Datum: pivot axis, magazine level; mm.

- Holds staples down (crowns 1.4 up, from 46.4 ahead), latches a stapler's top shut, and holds it open at about 60°.
- Turns on a 2 mm pin, between base-plate ears 7.8 wide and magazine walls 9.6 apart.
- Wall features: holes of 1.5 at 13.3 ahead, 1.5 up; slots 1.1 wide from 7.2 ahead, 1.2 down, along 10° of opening; a crest about 5 up, 4.5 ahead.
- Return spring, 4.6 inside, stands on it 16 ahead: 15 N at rest, 22 N pressed.
- The arm above has a 0.8 web, top 6 up, with a 4 x 4 window 30.9 ahead. This part must hold it 9.5° open and let it close to 1.7°.
- Draw link: 1.2 trunnions, 9.6 over the ends, hinge 22.4 ahead and 3.7 up.
- An arm screw's 4.4 head sits above, 4 ahead.
- Blade passes 45.8 ahead.
- 200,000 a year.

Springs and structure in one piece call for thin, hard strip: 0.4 mm C45, stamped soft in a progressive die, hardened to 46 HRC, plated and baked.

The channel is 9.2 wide, and its edges lie 0.05 above the crowns. A narrow front tab reaches over the last staples.

**Fingers.** Two a side are cut from the walls. The catch bump reaches 0.35 into its hole, 7.0 from the root; the stay's pip reaches 0.3, 5.7 from its root. By 1.5Etδ/L² they see about 900 and 1,160 MPa. This temper should bear nearly 1,300, so the margin is small and needs testing.

**Hook.** It is lanced from the web, 3 wide, and its toe passes through the arm's window. The spring loads it with 15 x 16.6/33 = 7.5 N. Even at the toe's tip, that force passes only 5.2 from the hook's root in the web: 7.5 x 5.2/0.08 = 490 MPa. Pulling the top open loads it more, since the hook must also drag both catches out of their holes. Each finger, 2.2 wide, presses outward with 7.5 N; on 45° flanks with a friction of 0.2 the two resist with 2 x 7.5 x 1.5 = 22.5 N, 13.4 from the pivot, which adds 22.5 x 13.4/33 = 9.1 N at the hook. The 16.6 N together give at most 16.6 x 5.2/0.08 = 1,080 MPa. That is still under 1,300, but the hook belongs in the fingers' test.

A boss centres the spring, slots through the bends take the trunnions, and a 5.4 hole clears the screw head.

CAD program (CadQuery, mm):

```python
"""Cover. Its edges lie on the staples. Blisters on two sprung fingers latch it shut, and pips on two more hold it open."""

from math import cos, radians, tan
import cadquery as cq

MAG_TILT, ARM_TILT = 4.5, 14
SPREAD = ARM_TILT - MAG_TILT  # arm over magazine, at rest
STAPLE_H = 4.8  # leg of a No. 10 staple
PIN_HOLE = 2.1
MAG_T = 0.6
MAG_BOTTOM = -4
FLOOR = MAG_BOTTOM + MAG_T
CROWN = FLOOR + STAPLE_H
CATCH_X = -13.3
CATCH_Z = 1.5
STAY_X = -7.2
STAY_Z = -1.2
ARM_TOP = 6
LINK_X = -22.4
LINK_Z = 3.7
TRUNNION_D = 1.2
COVER_T, COVER_R, COVER_OUT, COVER_TOP, COVER_FRONT, COVER_REAR = 0.4, 0.6, 4.6, 4.8, -42.5, 2.4
COVER_EDGE = CROWN + 0.05
FINGER_TIP, FINGER_ROOT, FINGER_LOW, FINGER_TOP, SLIT = -14.8, -6.3, 0.4, 2.6, 0.5  # sprung finger of the catch
STAY_TIP, STAY_ROOT, STAY_LOW, STAY_TOP = -8.7, -1.5, -2.2, FINGER_LOW - SLIT  # sprung finger of the stay
BLISTER_D = 0.6
BLISTER_H = 0.55
PIP_D = 0.4
PIP_H = 0.5
KEEPER_X, KEEPER_W = -45.25, 3  # tab that holds the last staples down
HOOK_X, HOOK_W, HOOK_TOE, LANCE_FRONT = -31, 3, 2.6, -40.4
SOCKET_W = TRUNNION_D + 0.1  # slots right through its bends take the draw link's trunnions
BOSS_X, BOSS_D, BOSS_H = -16, 2.6, 0.6  # seat of the return spring
HEAD_ROOM_X, HEAD_ROOM = -3.5, 5.4  # clears the head of the top block's rear screw
COVER_WALL = [(COVER_FRONT, COVER_EDGE, 0.3), (FINGER_TIP - SLIT, COVER_EDGE, 0.3), (FINGER_TIP - SLIT, FINGER_TOP + SLIT, 0.3),
              (FINGER_ROOT, FINGER_TOP + SLIT, 0.2), (FINGER_ROOT, FINGER_TOP, 0.2), (FINGER_TIP, FINGER_TOP, 0.5), (FINGER_TIP, FINGER_LOW, 0.5),
              (STAY_ROOT, FINGER_LOW, 0.2), (STAY_ROOT, STAY_TOP, 0.2), (STAY_TIP, STAY_TOP, 0.5), (STAY_TIP, STAY_LOW, 0.5), (COVER_REAR, STAY_LOW, 2)]
BLISTERS = [(CATCH_X, CATCH_Z, BLISTER_D, BLISTER_H), (STAY_X, STAY_Z, PIP_D, PIP_H)]


def level(x, height, angle):
    """The point at x on a line that passes the pivot at that height, with its nose lifted by angle."""
    return x, height / cos(radians(angle)) - x * tan(radians(angle))


HOOK_LINE = [(HOOK_X + 1.4, COVER_TOP - COVER_T / 2), (HOOK_X, COVER_TOP - COVER_T / 2),
             level(HOOK_X, ARM_TOP + COVER_T / 2, SPREAD), level(HOOK_X - HOOK_TOE, ARM_TOP + COVER_T / 2, SPREAD)]
KEEPER_LINE = [(COVER_FRONT, COVER_TOP - COVER_T / 2), (KEEPER_X, COVER_TOP - COVER_T / 2), (KEEPER_X, COVER_EDGE)]


def profile(corners, half):
    """A polygon with rounded corners, extruded by half to each side of the XZ plane."""
    body = cq.Workplane("XZ").polyline([c[:2] for c in corners]).close().extrude(half, both=True)
    for x, z, r in corners:
        if r:
            body = body.edges(cq.selectors.NearestToPointSelector((x, 0, z))).fillet(r)
    return body


def bent(line, t, r):
    """The corners of a strip of thickness t that is bent along a centre line, with the inside radius r."""
    points = [cq.Vector(*p) for p in line]
    runs = [(b - a).normalized() for a, b in zip(points, points[1:])]
    left, right = [], []
    for p, d, e in zip(points, runs[:1] + runs, runs + runs[-1:]):
        m = (d + e) * (t / 2 / (1 + d.dot(e)))  # mitre
        turn = d.x * e.y - d.y * e.x
        if turn > 0:
            r_left, r_right = r, r + t
        elif turn < 0:
            r_left, r_right = r + t, r
        else:
            r_left, r_right = 0, 0
        left.append((p.x - m.y, p.y + m.x, r_left))
        right.append((p.x + m.y, p.y - m.x, r_right))
    return left + right[::-1]


def block(half, top, r):
    """A block as long as the cover, with its upper long edges rounded."""
    return (
        cq.Workplane("XY", origin=(COVER_FRONT, 0, STAY_LOW))
        .box(COVER_REAR - COVER_FRONT, 2 * half, top - STAY_LOW, centered=(False, True, False))
        .edges("|X and >Z").fillet(r)
    )


wall = profile([(COVER_FRONT, COVER_TOP, 0), *COVER_WALL, (COVER_REAR, COVER_TOP, 0)], COVER_OUT)
cover = (
    block(COVER_OUT, COVER_TOP, COVER_R + COVER_T)
    .cut(block(COVER_OUT - COVER_T, COVER_TOP - COVER_T, COVER_R))
    .intersect(wall)
)

lance = (
    cq.Workplane("XY", origin=((LANCE_FRONT + HOOK_LINE[0][0]) / 2, 0, COVER_TOP))
    .rect(HOOK_LINE[0][0] - LANCE_FRONT, HOOK_W + 2 * SLIT)
    .extrude(-COVER_T)
    .edges("|Z").fillet(0.25)
)
head_room = cq.Workplane("XY", origin=(HEAD_ROOM_X, 0, COVER_TOP)).circle(HEAD_ROOM / 2).extrude(-COVER_T)
cover = cover.cut(lance).cut(head_room)

cover = cover.union(profile(bent(HOOK_LINE, COVER_T, COVER_R), HOOK_W / 2))
cover = cover.union(profile(bent(KEEPER_LINE, COVER_T, COVER_R), KEEPER_W / 2))

for side in (1, -1):
    socket = (
        cq.Workplane("XZ", origin=(LINK_X, side * COVER_OUT, LINK_Z + COVER_TOP / 2))
        .slot2D(COVER_TOP + SOCKET_W, SOCKET_W, 90)
        .extrude(COVER_R + COVER_T, both=True)
    )
    cover = cover.cut(socket)

cover = cover.cut(cq.Workplane("XZ").circle(PIN_HOLE / 2).extrude(2 * COVER_OUT, both=True))

forms = [(cq.Vector(BOSS_X, 0, COVER_TOP), cq.Vector(0, 0, 1), BOSS_D, BOSS_H)]
for x, z, d, h in BLISTERS:
    forms += [(cq.Vector(x, side * COVER_OUT, z), cq.Vector(0, side, 0), d, h) for side in (1, -1)]
for place, out, d, h in forms:
    # a round emboss, and the hollow under it
    boss = cq.Solid.makeCone(d / 2 + h, d / 2, h, place, out)
    hollow = cq.Solid.makeCone(d / 2 + h, d / 2, h, place - out * COVER_T, out)
    cover = cover.union(cq.Workplane(obj=boss)).cut(cq.Workplane(obj=hollow))

result = cover
```
